- Brings current to the fan in a robot vacuum's removable dust bin, each time the bin is pushed home.
- Datum: the front face of the bin's wall, at the underside of its lid.
- A spring leaf on the robot, 6 mm wide, presses squarely on the front of the wall about 12 mm below the datum. The bin can sit 0.3 mm to either side.
- Between the wall's top and the lid is a slot 8.2 mm wide and 0.55 mm high. Its lower front edge has a 0.6 mm chamfer, which makes room for a bend.
- Behind the wall a 1.6 mm peg hangs from the lid, 3.3 mm from the datum and 2.5 mm long.
- A 1.4 mm lead is soldered on beside the peg, under the lid.
- Current 1.8 A at 9 to 12.6 V.
- Dust, and thousands of insertions.
- 200,000 a year.

What's wanted is a hard, clean face outside the wall and a solder point inside, joined through a 0.55 mm slot. A bent strip does both. It is stamped from 0.5 mm brass in a progressive die; brass solders well and bends without cracking. Nickel plating keeps the face from tarnishing.

- Width 8 mm: the slot guides it, and the 6 mm leaf stays on it with 0.3 mm of side play.
- The face is 17 mm high, so the leaf lands about 5 mm above its lower end. The wall behind takes the leaf's push.
- The foot runs back under the lid. Its 1.57 mm hole presses on the 1.6 mm peg, so no screw is needed, and there is room for the lead beside it.
- The inner bend radius equals the thickness, 0.5 mm.
- 1.8 A through 8 x 0.5 mm is 0.45 A/mm², so it stays cool.

CAD program (build123d, mm):

```python
"""Bin contact. Its foot lies under the lid; z = 0 is the lid's underside, y = 0 the contact face."""

import math
from build123d import *

DRAFT = 0.6
UNDER = 11
BIN_FRONT = 2.5
BIN_TOP = 68
CONTACT_W = 8
CONTACT_T = 0.5
CONTACT_L = 17
CONTACT_PEG_Y = 5.5
ALONG_X = Plane.YZ.location  # a sketch in y and z, drawn along x


def polar(r, angle, centre=(0, 0)):
    return centre[0] + r * math.cos(math.radians(angle)), centre[1] + r * math.sin(math.radians(angle))


def lean(height):
    return height * math.tan(math.radians(DRAFT))


def outline(points):
    """A closed outline; a third number rounds that corner."""
    with BuildSketch() as sketch:
        Polygon(*[p[:2] for p in points], align=None)
        for x, y, *radius in points:
            if radius and radius[0]:
                fillet(sketch.vertices().sort_by_distance((x, y, 0))[0], radius[0])
    return sketch.sketch


def bent_strip(start, way, thickness, radius, legs, bends):
    """Section of a bent strip: straight legs with bends to the right between them. The path is its outer face."""
    outer, inner, at = [], [], start
    for leg, bend in zip(legs, [*bends, 0]):
        end = polar(leg, way, at)
        outer.append([at, end])
        inner.append([polar(thickness, way - 90, p) for p in (at, end)])
        if bend:
            centre = polar(radius + thickness, way - 90, end)
            outer.append([polar(radius + thickness, way + 90 - bend * f, centre) for f in (0, 0.5, 1)])
            inner.append([polar(radius, way + 90 - bend * f, centre) for f in (0, 0.5, 1)])
            at, way = outer[-1][-1], way - bend
    with BuildSketch() as sketch:
        with BuildLine():
            for run in [*outer, *inner, [outer[0][0], inner[0][0]], [outer[-1][-1], inner[-1][-1]]]:
                (Line if len(run) == 2 else ThreePointArc)(*run)
        make_face()
    return sketch.sketch


def drafted(sketch, z0, z1, draft=DRAFT):
    """The sketch laid at z0 and extruded to z1, narrowing by the draft."""
    solid = Solid.extrude(sketch.face(), (0, 0, abs(z1 - z0)))
    if draft:
        solid = solid.draft(solid.faces().sort_by(Axis.Z)[1:-1], Plane.XY, draft)
    return Pos(0, 0, z0) * (solid if z1 > z0 else solid.mirror(Plane.XY))


def straight(sketch, z0, z1):
    return drafted(sketch, z0, z1, 0)


def turned(profile, at=(0, 0)):
    """A profile of radii and heights, revolved about an upright axis."""
    return Pos(*at) * Solid.revolve(Plane.XZ * outline(profile).face(), 360, Axis.Z)


def boss(d, z0, z1, at=(0, 0), draft=DRAFT):
    """Round, d across at its free end z1, and wider toward its root z0."""
    return turned([(0, z0), (d / 2 + abs(z1 - z0) * math.tan(math.radians(draft)), z0), (d / 2, z1), (0, z1)], at)


def rod(d, z0, z1, at=(0, 0)):
    return boss(d, z0, z1, at, 0)


def cut(solids):
    add(solids, mode=Mode.SUBTRACT)


CONTACT_FACE = BIN_FRONT - lean(BIN_TOP - UNDER) / 2 - CONTACT_T
CONTACT_FOOT, CONTACT_HOLE = 5, (1.57, CONTACT_PEG_Y - CONTACT_FACE)

bend = 2 * CONTACT_T
section = bent_strip((0, -CONTACT_L), 90, CONTACT_T, CONTACT_T, (CONTACT_L - bend, CONTACT_FOOT), (90,))
with BuildPart() as contact:
    add(ALONG_X * straight(section, -CONTACT_W / 2, CONTACT_W / 2))
    cut(rod(CONTACT_HOLE[0], -1, 0, (0, CONTACT_HOLE[1])))

result = contact.part
```
